- A storm clamp that grips the crane's rail hangs under a square post. This part stiffens the corner between the post and the plate at its foot.
- Datum: the plate's top face and the post's side face, which meet at 90°.
- Post: 500 mm square, 12 mm wall, 1,270 mm high.
- Plate: 30 mm thick and 640 mm wide. It reaches 300 mm beyond the post on two opposite sides. A fillet weld round the post's foot joins the two before this part goes in.
- The clamp's M24 bolts sit 240 mm from the post's face, 260 mm to either side of its middle. A spanner must reach them.
- Load: 200 kN along the rail, 1.02 m below the plate's top face. Two of these parts share each side.
- Outdoors.
- 240 a year.

The clamp's pull makes a moment of 200 kN × 1.02 m = 204 kN·m. Over bolt rows 980 mm apart that is 208 kN a side. The 30 mm plate alone would have to bend with 208 kN × 240 mm over its 640 mm width, which is 520 MPa and past the yield of S355.

Two gussets a side take 104 kN each. A gusset is 400 mm high and 25 mm thick. Its cut inner corner leaves 370 mm at the post, so 104 kN × 240 mm gives 44 MPa there, and no section farther out sees more than 42 MPa.

It is cut from S355 plate as a flat piece that needs only welding. Its inner corner is cut off at 30 mm × 45°. A square corner would run into the fillet weld between post and plate, whose legs can be as long as the post's wall is thick, 12 mm, and the gusset would seat on neither. It reaches 280 mm, which leaves 20 mm of the plate for the weld round its end. Both tips are cut off square at 40 mm, so they don't run out to a thin edge that would burn away in welding.

CAD program (build123d, mm):

```python
"""Clamp gusset."""

from build123d import *

HEAVY = 25
CLAMP_GUSSET = (280, 400)


def outline(points, plane=Plane.XY):
    """A sketch through corners (x, y) or (x, y, radius)."""
    with BuildSketch(plane) as sketch:
        with BuildLine():
            Polyline(*[tuple(p[:2]) for p in points], close=True)
        make_face()
        for x, y, radius in (p for p in points if len(p) == 3):
            fillet(sketch.vertices().sort_by_distance((x, y, 0))[0], radius)
    return sketch.sketch


def blank(points, thick, plane=Plane.XY, mode=Mode.ADD):
    extrude(outline(points, plane), amount=thick / 2, both=True, mode=mode)


reach, height = CLAMP_GUSSET
with BuildPart() as gusset:
    blank([(30, 0), (reach, 0), (reach, 40), (40, height), (0, height), (0, 30)], HEAVY)  # the cut corner passes the weld round the post's foot

result = gusset.part
```
